Requirements for the middle segment of a robotic thumb, which swings on one joint and carries the tip on another. Datum: the lower joint's axis; x to the thumb's back, y along it.

- Lower joint (0, 0) and upper joint (−9.5, 19.6): the segment turns on brass sleeves, 3.96 mm across and 4.2 mm long between flange and washer. It needs 0.2 mm of end play.
- Flanges are 6.5 mm wide and washers 6 mm.
- Pulling link at (−6.9, −4.2): an M2 screw with a 5 mm collar, no nut. Pull up to 35 N.
- Stop for the tip at (−5.3, 10.2): an M2 screw and lock nut.

The segment is knocked and sometimes bent back by pupils. Make 800 a year.

Sleeves of 4.2 mm with 0.2 mm of play ask for a 4 mm plate. Stock acrylic can vary by as much as that play or more, and a thick plate would bind, so the sheet is gauged before cutting and used only if it is within 0.1 mm of 4 mm. Acrylic of that thickness also holds the link's M2 screw by two diameters of thread, so no nut is needed. The blank is laser-cut.

Both joints are then reamed to 4 mm, because a laser-cut edge is too rough and tapered for 0.04 mm of play. Each has a 0.3 mm lead-in for its sleeve. At least 3.4 mm of wall surrounds them, and the plate is wider than the flanges and washers.

The tail round the link's screw has a 3 mm radius. It carries the collar and leaves 2 mm of wall each side: 35 N / (2 × 2 × 4 mm²) = 2.2 MPa. The edge above the tail is hollowed with a 3 mm radius. The stop's hole is a plain 2.1 mm, since its lock nut does the holding.

CAD program (FreeCAD, mm):

```python
"""Thumb second segment. The origin is the axis of the thumb's knuckle; the datum, the lower joint's axis, lies at (-5.7, 19.4)."""

import FreeCAD as App
import Part
from FreeCAD import Vector
from math import asin, atan2, cos, sin

Z = Vector(0, 0, 1)
TAPPED_T = 4  # the plate's thickness: M2 threads are two diameters deep
M2 = 2
SLEEVE_HOLE = 4
SLEEVE_BORE = 2.1
BOSS_R = 3
LEAD_IN = 0.3
THUMB_MIDDLE = Vector(-5.7, 19.4, 0)
THUMB_END = Vector(-15.2, 39, 0)
THUMB_TAIL = Vector(-12.6, 15.2, 0)
THUMB_STOP = Vector(-11, 29.6, 0)
THUMB_SECOND_OUTLINE = [(THUMB_TAIL, BOSS_R), ((0.2, 18.4), 4), ((-12.4, 40.6), 3.6), ((-18.6, 41.6), 3), ((-18.4, 20.8), -3)]


def belt(circles):
    """A face inside a line that runs anticlockwise round circles (centre, radius); a negative radius is a hollow."""
    circles = [(Vector(*centre), radius) for centre, radius in circles]
    following_circles = circles[1:] + circles[:1]
    runs = []
    for (a, ra), (b, rb) in zip(circles, following_circles):
        angle = atan2(b.y - a.y, b.x - a.x) - asin((rb - ra) / (b - a).Length)
        right = Vector(sin(angle), -cos(angle), 0)
        runs.append((a + right * ra, b + right * rb))
    edges = []
    for (start, end), (following, _), (centre, radius) in zip(runs, runs[1:] + runs[:1], following_circles):
        edges.append(Part.LineSegment(start, end).toShape())
        if (following - end).Length > 1e-6:
            outward = (end - centre) + (following - centre)
            outward.normalize()
            edges.append(Part.Arc(end, centre + outward * abs(radius), following).toShape())
    return Part.Face(Part.Wire(edges))


def plate_of(face, thickness, holes):
    """A flat plate with holes (centre, diameter); a sleeve goes in from its top."""
    plate = face.extrude(Z * thickness)
    for centre, diameter in holes:
        plate = plate.cut(Part.makeCylinder(diameter / 2, thickness, centre))
        if diameter == SLEEVE_HOLE:
            lead_in = Part.makeCone(diameter / 2, diameter / 2 + LEAD_IN, LEAD_IN, centre + Z * (thickness - LEAD_IN))
            plate = plate.cut(lead_in)
    return plate


face = belt(THUMB_SECOND_OUTLINE)

result = plate_of(face, TAPPED_T, [(THUMB_MIDDLE, SLEEVE_HOLE), (THUMB_END, SLEEVE_HOLE), (THUMB_TAIL, M2), (THUMB_STOP, SLEEVE_BORE)])
Part.show(result)
```
